This part is the output of a small gear case: a gear and shaft that turn a floor robot's side brush at 170 rpm. Torque is 0.035 N m, and 0.13 N m if the brush jams. Each robot has two, so we need 200,000 a year.

Zero is the inner face of the case, and plus is toward the brush. A plain bore in acetal runs from 0 to 6.6 mm, 7.28 mm across at zero and 7.14 at the far end. A fixed 2 mm steel pin on the same axis comes from the other side and ends at -0.4. A backing block stands at -4.5.

The driving pinion, acetal, has 10 teeth, module 0.6, shift +0.35. It lies 16.8 mm off axis, from -4.9 to -0.2. We want 4.6:1.

The brush has a square socket, 4.54 mm at its mouth, from 6.8 to 12.8 mm. Two opposite walls are spring fingers with beads 0.25 mm high at 8.4. Expect dust, hair and grease.

At 4.6:1 the wheel has 46 teeth, and the 16.8 mm centres call for a shift of -0.35. I mould wheel, shaft and square as one piece in PA6, which runs well against the acetal pinion and bore.

The shaft is 7 mm across. A blind 2.1 mm bore takes the steel pin as a second journal on the far side, so the gear's push doesn't tilt the shaft in its short sleeve. The bore's floor also keeps the pin in.

The wheel is 3.8 mm thick, with its web thinned to 2 mm. A ring 0.3 mm high takes the thrust on the case, and 0.2 mm stays free at each end.

The square is 4.6 mm, a tight fit in the socket. A jam twists it with 130 / (0.208 x 4.6³) = 6.4 MPa, so there is strength to spare for the two grooves that the beads click into. A 1.4 mm core hole thins the shaft but stops short of the square.

The model, in build123d:

```python
"""Side spindle, about z, which points toward the brush; the inner face of the case, the brief's zero, is at z = 51.6."""

from functools import cache
from math import acos, cos, degrees, pi, radians, sin, tan
from build123d import *

DRAFT = 0.6
SPINDLE_WHEEL = (0.6, 46, -0.35)
BACKLASH = 0.16
PIN_L = 12
SIDE_BORE = 2.1


def polar(r, angle, about=(0, 0)):
    return about[0] + r * cos(radians(angle)), about[1] + r * sin(radians(angle))


BRUSH_Z = 59
SIDE_Z = (41, 43, 53.4)
SPINDLE_D = 7
SPINDLE_SQUARE = 4.6
BEAD_Z = 60
BEAD = 0.25
SPINDLE_PIN_Z = 39.2


def rect(x0, x1, y0, y1, r=0):
    with BuildSketch() as sketch:
        with Locations(((x0 + x1) / 2, (y0 + y1) / 2)):
            Rectangle(abs(x1 - x0), abs(y1 - y0))
        if r:
            fillet(sketch.vertices(), r)
    return sketch.sketch


def discs(d, *places):
    with BuildSketch() as sketch:
        with Locations(*(places or [(0, 0)])):
            Circle(d / 2)
    return sketch.sketch


def outline(*points, r=0):
    """A polygon through the points, whichever way round they run."""
    area = sum(a[0] * b[1] - b[0] * a[1] for a, b in zip(points, points[1:] + points[:1]))
    with BuildSketch() as sketch:
        Polygon(*(points if area > 0 else points[::-1]), align=None)
        if r:
            fillet(sketch.vertices(), r)
    return sketch.sketch


def teeth(gear, gap_first=False):
    """An involute gear of 20 degrees with a tooth, or a gap, on +x."""
    module, count, shift = gear
    pitch, pressure = module * count / 2, radians(20)
    base, tip, root = pitch * cos(pressure), pitch + module * (0.97 + shift), pitch - module * (1.25 - shift)
    involute = lambda a: tan(a) - a
    half = lambda r: degrees((pi / 2 + 2 * shift * tan(pressure) - BACKLASH / 2) / count + involute(pressure) - involute(acos(min(base / r, 1))))
    flank = (root, (max(root, base) + tip) / 2, tip)
    edges = []
    for k in range(count):
        a, b = (360 / count * (k + step + gap_first / 2) for step in (0, 1))
        edges += [Edge.make_three_point_arc(*(polar(r, a + s * half(r)) for r in flank)) for s in (-1, 1)]
        edges += [Edge.make_line(polar(tip, a - half(tip)), polar(tip, a + half(tip))), Edge.make_line(polar(root, a + half(root)), polar(root, b - half(root)))]
    with BuildSketch() as sketch:
        make_face(edges)
    return sketch.sketch


def prism(sketch, z0, z1, taper=DRAFT, on=Plane.XY):
    """The sketch extruded from z0 to z1, with draft: it has its size at z0 and narrows toward z1."""
    start, way = on.offset(z0), on.z_dir * (1 if z1 > z0 else -1)
    solids = extrude((start * sketch).faces(), amount=abs(z1 - z0), dir=way, mode=Mode.PRIVATE).solids()
    if taper:
        solids = [s.draft([f for f in s.faces() if abs(f.normal_at().dot(way)) < 0.01], Plane(start.origin, z_dir=way), taper) for s in solids]
    return Part(list(solids))


def pad(*sizes, **more):
    add(prism(*sizes, **more))


def pocket(*sizes, **more):
    add(prism(*sizes, **more), mode=Mode.SUBTRACT)


def holes(d, places, z0, z1, on=Plane.XY):
    pocket(discs(d, *places), z0, z1, 0, on=on)


def across(profile, y0, y1):
    """A section drawn in x and z, extruded along y."""
    return prism(profile, -y0, -y1, 0, on=Plane.XZ)


def cut(*solids):
    add(list(solids), mode=Mode.SUBTRACT)


def lean(height):
    return height * tan(radians(DRAFT))


def web(gear, hub_d, z0, z1):
    """Thins a gear's web between hub and rim."""
    pocket(discs(gear[0] * (gear[1] - 3.2) - 3.4) - discs(hub_d), z0, z1, 0)


def square(size):
    return rect(-size / 2, size / 2, -size / 2, size / 2, 0.3)


def beads(by=0):
    """A bead on each finger of a brush's socket; they click into grooves in the square of its spindle."""
    x = SPINDLE_SQUARE / 2 - lean(BEAD_Z - BRUSH_Z) - BEAD - by
    section = [(0, 0.4), (0, -0.4), (0.6, -1.2), (0.6, 1)]
    return [across(outline(*((s * (x + out), BEAD_Z + up) for out, up in section)), -1.1 - 15 * by, 1.1 + 15 * by) for s in (-1, 1)]


@cache
def make_side_spindle():
    z0, z1 = SIDE_Z[1] + 4.3, SIDE_Z[2] - 2.3
    with BuildPart() as part:
        pad(teeth(SPINDLE_WHEEL, True), z0, z1, 0)
        pad(discs(SPINDLE_D + 3), z1, z1 + 0.3, 0)
        pad(discs(SPINDLE_D), z1, BRUSH_Z - 0.6, 0)
        pad(square(SPINDLE_SQUARE), BRUSH_Z - 0.6, BRUSH_Z + 4.6)
        web(SPINDLE_WHEEL, 8, z0, z1 - 2)
        holes(SIDE_BORE, [(0, 0)], z0, SPINDLE_PIN_Z + PIN_L + 0.3)  # its floor shuts the pin in
        pocket(discs(1.4), z0, BRUSH_Z - 2)
        cut(*beads(0.02))
    return part.part


result = make_side_spindle()
```
